At the rear of a guided vehicle, a long low recess needs a back wall. The wall carries the charging socket, lets an obstacle sensor look out, and lets air in under the deck.

Measure from the floor and the vehicle's middle. The opening in the skin is 392 mm wide, from 42 to 84 mm up. Along its upper and lower edges, 3 mm steel ribs run inwards and end on an arc of 742 mm radius, 8 mm behind the skin. The wall closes against them.

The sensor's lens is 41 x 20 mm, in the middle, 63 mm up. The socket has a 20 mm thread and a 24 mm flange; it sits 75 mm to one side at the same height and is plugged by hand every shift. Indoor use, 120 a year.

The wall is a strip of 1.5 mm DC01, laser cut and rolled so that its face follows the ribs' 742 mm arc. It can then be welded to them without gaps.

It is 48 mm high, from 39 to 87 mm, so it covers the full thickness of both ribs. It reaches about 1 mm past the opening at each end, so no edge shows from straight behind the vehicle.

A window of 43 x 22 mm leaves 1 mm round the lens. Four 2.5 mm holes surround it on 52 x 29 mm. The socket's hole is 20.3 mm, a free fit for its thread, and its nut clamps on the plain sheet.

For air, there are two fields of five slots on each side. The slots are 32 mm long but only 3.5 mm high, which keeps fingers out. They begin 112 mm from the middle, well clear of the socket.

The part in CadQuery (millimetres):

```python
"""Socket panel. The rear recess panel."""

import math
import cadquery as cq

SKIN = 1.5
PLATE = 3
NOSE = 372
NOSE_R = 750
NOSE_X = NOSE - NOSE_R  # centre of the nose's arc
RECESS_HALF, RECESS_Z, RECESS_DEEP = 196, (42, 84), 8
WINDOW, WINDOW_Z, WINDOW_HOLES, WINDOW_HOLE = (43, 22), 63, (52, 29), 2.5
END_VENT_Y, END_VENT, END_VENT_PITCH, END_VENT_ROWS = (129, 166), (32, 3.5), 6.5, 5
CHARGE_Y = 75
CHARGE_D = 20


def sin(a):
    return math.sin(math.radians(a))


def cos(a):
    return math.cos(math.radians(a))


def grid(dx, dy):
    return [(sx * dx / 2, sy * dy / 2) for sx in (-1, 1) for sy in (-1, 1)]


def bearing_of(y):
    """The angle at which the nose lies y from the middle."""
    return math.degrees(math.asin(y / NOSE_R))


def nose(angle, z, out=0):
    """A workplane on the nose: Z points outward, Y up."""
    r = NOSE_R + out
    return cq.Workplane(
        cq.Plane(
            origin=(NOSE_X + r * cos(angle), r * sin(angle), z),
            xDir=(-sin(angle), cos(angle), 0),
            normal=(cos(angle), sin(angle), 0),
        )
    )


def band(outs, angle, heights):
    """A piece of ring that follows the nose, angle to either side of the middle: distances out from the skin and heights, each from and to."""
    r0, r1 = NOSE_R + outs[0], NOSE_R + outs[1]
    return (
        cq.Workplane("XY", origin=(NOSE_X, 0, heights[0]))
        .moveTo(r0 * cos(angle), -r0 * sin(angle))
        .lineTo(r1 * cos(angle), -r1 * sin(angle))
        .threePointArc((r1, 0), (r1 * cos(angle), r1 * sin(angle)))
        .lineTo(r0 * cos(angle), r0 * sin(angle))
        .threePointArc((r0, 0), (r0 * cos(angle), -r0 * sin(angle)))
        .close()
        .extrude(heights[1] - heights[0])
    )


def pierce(body, places, d, deep=2 * PLATE):
    """Holes through the wall at each place, along its Z."""
    for place in places:
        body = body.cut(place.circle(d / 2).extrude(deep, both=True))
    return body


CHARGE_SOCKET = nose(bearing_of(CHARGE_Y), WINDOW_Z, -RECESS_DEEP)
RECESS_ANGLE = bearing_of(RECESS_HALF + 3)


def make_recess_panel():
    panel = band((-RECESS_DEEP - SKIN, -RECESS_DEEP), RECESS_ANGLE, (RECESS_Z[0] - PLATE, RECESS_Z[1] + PLATE))
    window = nose(0, WINDOW_Z, -RECESS_DEEP).rect(*WINDOW).extrude(2 * SKIN, both=True).edges("|X").fillet(2)
    panel = panel.cut(window)
    for s in (-1, 1):
        for y in END_VENT_Y:
            vents = (
                nose(s * bearing_of(y), WINDOW_Z, -RECESS_DEEP)
                .rarray(1, END_VENT_PITCH, 1, END_VENT_ROWS)
                .rect(*END_VENT)
                .extrude(2 * SKIN, both=True)
            )
            panel = panel.cut(vents)
    return pierce(panel, [nose(bearing_of(y), WINDOW_Z + z, -RECESS_DEEP) for y, z in grid(*WINDOW_HOLES)], WINDOW_HOLE)


result = pierce(make_recess_panel(), [CHARGE_SOCKET], CHARGE_D + 0.3)
```
